Where a servo motor's leads pass through a cast wall 3.5 mm thick, something must keep them off the metal and hold them in place near 120 °C. The opening is a curved slot on an 18 mm radius about the shaft, its centre line running from 68° to 99°; it is 4.7 mm wide at the rear face and narrows by 6° a side toward the front. Side by side around 90° lie three leads of 1.5 mm with two of 1.1 mm between them, a sheathed sensor cable of 1.6 mm passes alone at 68°, and the piece is pushed in by hand from the rear with the leads already through it, 10,000 times a year.

The piece has to stretch over its own catch, grip wires and live at 120 °C, so it is pressed in silicone.

Its body follows the tapered slot and is 0.3 mm wider, so it wedges tight. A rim 1.2 mm high stops it at the rear face. A barb standing 0.5 mm out on each side snaps behind the front face, and its sloping flanks lead it in.

The five leads share one slit, 1.3 mm wide at its narrowest. It grips the 1.5 mm leads, and the 1.1 mm ones lie loosely between them. The sensor cable has its own 1.5 mm hole, which squeezes its 1.6 mm sheath and keeps it apart from the power leads.

Slit and hole are narrowest just under the rim and widen both ways. The mould parts there, and its cores pull out to either side.

CAD program (build123d, mm):

```python
"""Lead grommet. It is threaded on the leads and snaps into the window; they lie side by side in its slit, which grips the thick ones. z = 0 is the wall's rear face, and z rises toward the rear."""

import math
from build123d import *

STOCK = 0.5
DRAFT = 1
CORE_DRAFT = 3
WEB = 3
WINDOW_R, WINDOW_W, WINDOW_ARC, WINDOW_DRAFT = 18, 4.8, (68, 99), 6  # way for the leads
GROMMET_SLIT, GROMMET_RIM, GROMMET_BARB, GROMMET_SQUEEZE = 1.3, (0.6, 1.2), (0.5, 1.4), 0.3  # rim and barb: out, high
SLIT_ARC = (81, 99)
SENSOR_HOLE = 1.5


def polar(radius, angle):
    return radius * math.cos(math.radians(angle)), radius * math.sin(math.radians(angle))


def lean(height, draft):
    return height * math.tan(math.radians(draft))


def window(width, z, arc=WINDOW_ARC):
    """A curved slot of this width, about the shaft's axis."""
    with BuildSketch(Plane.XY.offset(z)) as slot:
        SlotArc(Edge.make_circle(WINDOW_R, start_angle=arc[0], end_angle=arc[1]), width)
    return slot.sketch


(lip, high), (barb, nose), web = GROMMET_RIM, GROMMET_BARB, WEB + STOCK
plug = WINDOW_W - 2 * lean(STOCK, WINDOW_DRAFT)
with BuildPart() as grommet:
    extrude(window(plug + GROMMET_SQUEEZE, 0), amount=web, dir=(0, 0, -1), taper=WINDOW_DRAFT)
    extrude(window(plug + 2 * lip, 0), amount=high, dir=(0, 0, 1), taper=CORE_DRAFT)
    extrude(window(plug - 2 * lean(web, WINDOW_DRAFT) + 2 * barb, -web), amount=nose, dir=(0, 0, -1), taper=30)
    with BuildSketch(mode=Mode.PRIVATE) as ways:
        add(window(GROMMET_SLIT, 0, SLIT_ARC))
        with Locations(polar(WINDOW_R, WINDOW_ARC[0])):
            Circle(SENSOR_HOLE / 2)
    for way in ways.faces():
        extrude(way, amount=web + nose, dir=(0, 0, -1), taper=-DRAFT, mode=Mode.SUBTRACT)
        extrude(way, amount=high, dir=(0, 0, 1), taper=-2 * WINDOW_DRAFT, mode=Mode.SUBTRACT)

result = grommet.part
```
